What holds an upward-looking action camera on its gimbal tray? This part does, together with a sensor case under the tray that serves as the lower jaw.

- Camera: 59 long, 41 wide and 21 mm high, lying on a 2.5 mm tray of the same width.
- Measured along the camera from its middle, the 22.5 mm lens barrel is centred at +15 mm on top. A 7 mm shutter button is centred at -17 mm on one side. Both stay free.
- The case lies against the tray's underside, centred at -5.5 mm. Two 2.2 x 9.5 mm thread-forming screws come up through it, 23.5 mm either side of the middle; their heads bear 3 mm below its top.
- The camera must not rattle, and comes out for charging.
- It weighs 88 g; drops reach 6.5 g.
- 100 a year.

Lens and shutter button leave about 17 mm of free length between them. A band 12 mm wide fits there, directly over the sensor case.

It is a bridge printed in PA12, which is kind to the camera's shell and takes heat-set inserts. The opening is 41.5 mm wide, 0.25 mm clear at each side. The top is 2 mm thick, and its outer corners are rounded at 5 mm.

The legs are 5.5 mm thick, to leave 1.25 mm of nylon on either side of the 3 mm holes for their inserts. They reach down past the tray's top but stop 0.8 mm short of the case. The screws therefore pull the band onto the camera before the two jaws can meet, and the camera can't rattle. Each screw holds in an M2 x 4 mm heat-set insert, in a hole 6 mm deep.

A drop throws the camera against the top with 5.6 N, which bends it at about 4 MPa. Two screws free the camera for charging. They run in brass because a thread formed in nylon is good for only about ten refits, and the camera is charged after every day's flying. M2 x 8 mm screws therefore replace the brief's thread-forming ones, pass through the same holes in the case and reach 4.2 mm into the legs. Brass doesn't grip a screw as formed nylon does, so each gets a drop of low-strength thread locker, the grade for small screws that come out often, at every refit, or the rotors' vibration would loosen it.

The model, in build123d:

```python
"""Camera band. Goes over the camera and down past the tray; z = 0 is the tray's top, and x = 0 the band's middle, which lies at -5.5 mm along the camera."""

from build123d import *

LEAD_IN = 0.3
INSERT_HOLE = 3  # for an M2 x 4 heat-set insert
CAM_H = 41
CAM_T = 21
POCKET_PLAY = 0.5
CRADLE_T = 2.5
BAND_W = 12
BAND_T = 2
BAND_LEG = 5.5
BAND_GAP = 0.8
BAND_SCREW_Y = (CAM_H + POCKET_PLAY + BAND_LEG) / 2
DOWN = (Align.CENTER, Align.CENTER, Align.MAX)


def facing(origin, way):
    """A place whose z points the given way."""
    return Plane(origin, z_dir=way).location


def bore(d, depth, lead=0):
    """A hole down from each current location, with a lead-in at its mouth."""
    Cylinder(d / 2, depth, align=DOWN, mode=Mode.SUBTRACT)
    if lead:
        Cone(d / 2, d / 2 + lead, lead, align=DOWN, mode=Mode.SUBTRACT)


with BuildPart() as band:
    with BuildSketch(Plane.YZ) as section:
        with Locations((0, BAND_GAP - CRADLE_T)):
            Rectangle(2 * BAND_SCREW_Y + BAND_LEG, CRADLE_T - BAND_GAP + CAM_T + BAND_T, align=(Align.CENTER, Align.MIN))
        fillet(section.vertices().group_by(Axis.Y)[-1], 5)
        with Locations((0, CAM_T)):
            Rectangle(CAM_H + POCKET_PLAY, 2 * CAM_T, align=(Align.CENTER, Align.MAX), mode=Mode.SUBTRACT)
    extrude(amount=BAND_W / 2, both=True)
    with Locations(*[facing((0, way * BAND_SCREW_Y, BAND_GAP - CRADLE_T), (0, 0, -1)) for way in (-1, 1)]):
        bore(INSERT_HOLE, 6, LEAD_IN)

result = band.part
```
